At 40,000 rpm and up to 0.29 mN m, this pinion passes a tiny motor's torque to the first wheel of a hobby servo. The motor's shaft is 0.7 mm, with a straight knurl 0.76 mm across; taking the pinion's lower end as zero, the knurl runs from 0.2 to 1.1 mm and the plain shaft goes on to 4.0 mm. The wheel is greased acetal with 38 teeth of module 0.15 and a pressure angle of 22.5°. It measures 5.82 mm over its tips, sits 3.5 mm from the shaft between heights 1.65 and 2.35 mm, and must turn 4.22 times slower. The lower end turns inside a 3 mm hole in a fixed deck. Yearly need: 200,000.

A ratio of 4.22 to a 38-tooth wheel means nine teeth. With so few, I shift the profile outward by 0.4 module, to a tip diameter of 1.74 mm. Under the roots only about 0.2 mm of wall remains round the bore, and a press on the knurl there would swell the teeth too much.

So the grip is elsewhere. A plain hub, 1.9 mm across and 1.3 mm long, covers the whole knurl and has 0.6 mm of wall. It is wider than the teeth and would foul the wheel, so it ends 0.35 mm below it. The teeth run on to 2.5 mm, 0.15 mm past the wheel's upper face. The bore is 0.69 mm, with a chamfer at the hub's end to start it on the shaft. It is as narrow under the teeth, so the plain shaft is 0.01 mm tight there and lifts them by about 0.004 mm. That takes some 0.003 mm of the mesh's 0.012 mm backlash, and the teeth still run free.

PA6 runs well against the acetal wheel. The pinion is injection moulded and gated on the hub's rim, away from teeth and bore; the 3 mm hole leaves 0.55 mm all round for the gate's stub.

The model, in CadQuery:

```python
"""Motor pinion. Its hub grips the knurl, clear of the teeth; under them the plain shaft is only 0.01 tight. Origin: the middle of the hub's end."""

import math
import cadquery as cq

PRESS = 0.01
BORE_CHAMFER = 0.08
MOTOR_CENTRES, GEAR_CENTRES = 3.5, 4.3
STAGES = [(0.15, MOTOR_CENTRES, 9, 38, 0.4, 1.74, 5.82),
          (0.15, GEAR_CENTRES, 12, 46, 0.3, 2.16, 6.98),
          (0.2, GEAR_CENTRES, 10, 34, 0.25, 2.4, 6.86),
          (0.3, GEAR_CENTRES, 9, 20, 0.1, 3.32, 6.3),
          (0.3, GEAR_CENTRES, 8, 21, 0.2, 3.12, 6.53)]
PRESSURE_ANGLE = 22.5
BACKLASH = 0.08
PINION_ROOT_GAP = 0.23
MOTOR_SHAFT_D = 0.7
PINION_L = 2.5
PINION_HUB_D = 1.9
PINION_HUB_L = 1.3


def polar(radius, degrees):
    return radius * math.cos(math.radians(degrees)), radius * math.sin(math.radians(degrees))


def involute(angle):
    return math.tan(angle) - angle


def gear_outline(module, teeth, shift, tip, root, first_tooth):
    """Involute spur teeth between two radii, with fully rounded roots; first_tooth is the direction of one of them, in degrees."""
    def slant(radius):
        return math.acos(min(base / radius, 1))

    def half_tooth(radius):
        at_pitch = (math.pi / 2 + 2 * shift * math.tan(pressure) - BACKLASH / 2) / teeth
        return math.degrees(at_pitch + involute(pressure) - involute(slant(radius)))

    def bottom(radius):
        """How deep an arc goes that touches both flanks of a gap at that radius."""
        half_gap = math.radians(step / 2 - half_tooth(radius))
        return radius * (math.cos(slant(radius)) - math.sin(half_gap)) / math.cos(half_gap + slant(radius))

    pressure, step = math.radians(PRESSURE_ANGLE), 360 / teeth
    base, foot = module * teeth / 2 * math.cos(pressure), root
    for _ in range(20):
        foot += root - bottom(foot)
    radii = [foot + (tip - foot) * (k / 8) ** 1.5 for k in range(9)]
    outline = cq.Workplane("XY").moveTo(*polar(foot, first_tooth - half_tooth(foot)))
    for middle in (first_tooth + k * step for k in range(teeth)):
        rising = [polar(r, middle - half_tooth(r)) for r in radii]
        falling = [polar(r, middle + half_tooth(r)) for r in reversed(radii)]
        outline = (
            outline
            .spline(rising[1:], includeCurrent=True)
            .threePointArc(polar(tip, middle), falling[0])
            .spline(falling[1:], includeCurrent=True)
            .threePointArc(polar(root, middle + step / 2), polar(foot, middle + step - half_tooth(foot)))
        )
    return outline.close()


def pinion_outline(number, toward):
    """The pinion of a stage, with a tooth toward its wheel."""
    module, centres, pinion_teeth, _, pinion_shift, pinion_d, wheel_d = STAGES[number]
    root = centres - wheel_d / 2 - PINION_ROOT_GAP * module
    return gear_outline(module, pinion_teeth, pinion_shift, pinion_d / 2, root, toward)


teeth = pinion_outline(0, 180)
hub = cq.Workplane("XY").circle(PINION_HUB_D / 2).extrude(PINION_HUB_L)
pinion = (
    teeth.extrude(PINION_L)
    .union(hub)
    .faces("<Z").workplane(origin=(0, 0, 0)).hole(MOTOR_SHAFT_D - PRESS)
    .faces("<Z").edges(cq.selectors.RadiusNthSelector(0)).chamfer(BORE_CHAMFER)
)

result = pinion
```
